A small shock absorber slows a pallet lift at the top of its stroke. Its thin rod can't take the lift's full thrust, so it needs a head that protects it.

Given, from the end face of the absorber's body:
- body 14 mm in diameter; rod 4 mm, standing 22 mm out, with 12 mm of stroke and a return spring
- with the rod out, the head's top must be 36 mm up, where it meets a flat face 30 mm in diameter
- after 11 mm of stroke the thrust, up to 754 N, must pass to the body, not through the rod
- the head must stay on when the spring returns it, and come off with a hex key

One to each lift, 400 a year; indoor air, a few blows a minute.

After 11 mm of stroke, 11 mm of rod still stands out. A blind bore exactly 11 mm deep therefore lets the neck land on the body at that moment, with 1 mm of the absorber's stroke unused. The rod bears on the bore's flat floor until then. With the bore's floor at the rod's tip, a total length of 25 mm puts the top at 36 mm.

The neck is 16 mm in diameter and covers the 14 mm body. Allowing for chamfers, they meet on about 100 mm², so 754 N gives 7.5 MPa. The head above is 25 mm in diameter and 12 mm thick, and stays within the face it strikes.

The bore is 4.1 mm, an easy fit on the rod, and an M4 set screw through the neck holds it against the spring's return. The thread is tapped right through. Stresses this low allow free-cutting steel, turned from bar and zinc-plated against rust.

The model, in OpenSCAD:

```openscad
// Stop cap. The neck's end is z = 0; with the rod out, it lies 11 mm above the end face of the absorber's body.

$fn = 96;
eps = 0.01;

LEAD_IN = 0.5;  // chamfer at the mouth of a bore or seat
ABSORBER_STROKE = 12;
ABSORBER_ROD_OUT = 22;
ABSORBER_RESERVE = 1;  // the cap's neck lands on the body so far before the stroke ends, and takes the thrust off the rod
CAP_TRAVEL = ABSORBER_STROKE - ABSORBER_RESERVE;
CAP_D = 25;
CAP_T = 12;
CAP_NECK_D = 16;
CAP_NECK_H = 13;
CAP_BORE = 4.1;
CAP_BORE_DEPTH = ABSORBER_ROD_OUT - CAP_TRAVEL;
CAP_SCREW = 4;
CAP_SCREW_Z = 5;

// Cutter for a hole up from z = 0 with a lead-in.
module bore(d, depth, lead = LEAD_IN) {
    r = d / 2;
    rotate_extrude()
        polygon([
            [0, -eps], [r + lead, -eps], [r + lead, 0],
            [r, lead], [r, depth], [0, depth]
        ]);
}

module cap() {
    difference() {
        union() {
            cylinder(d = CAP_NECK_D, h = CAP_NECK_H + eps);
            translate([0, 0, CAP_NECK_H])
                cylinder(d = CAP_D, h = CAP_T);
        }
        // the absorber's rod bears on its flat floor
        bore(CAP_BORE, CAP_BORE_DEPTH);
        // tapped right through
        translate([0, 0, CAP_SCREW_Z])
            rotate([90, 0, 0])
                cylinder(d = CAP_SCREW, h = CAP_D, center = true);
    }
}

cap();
```
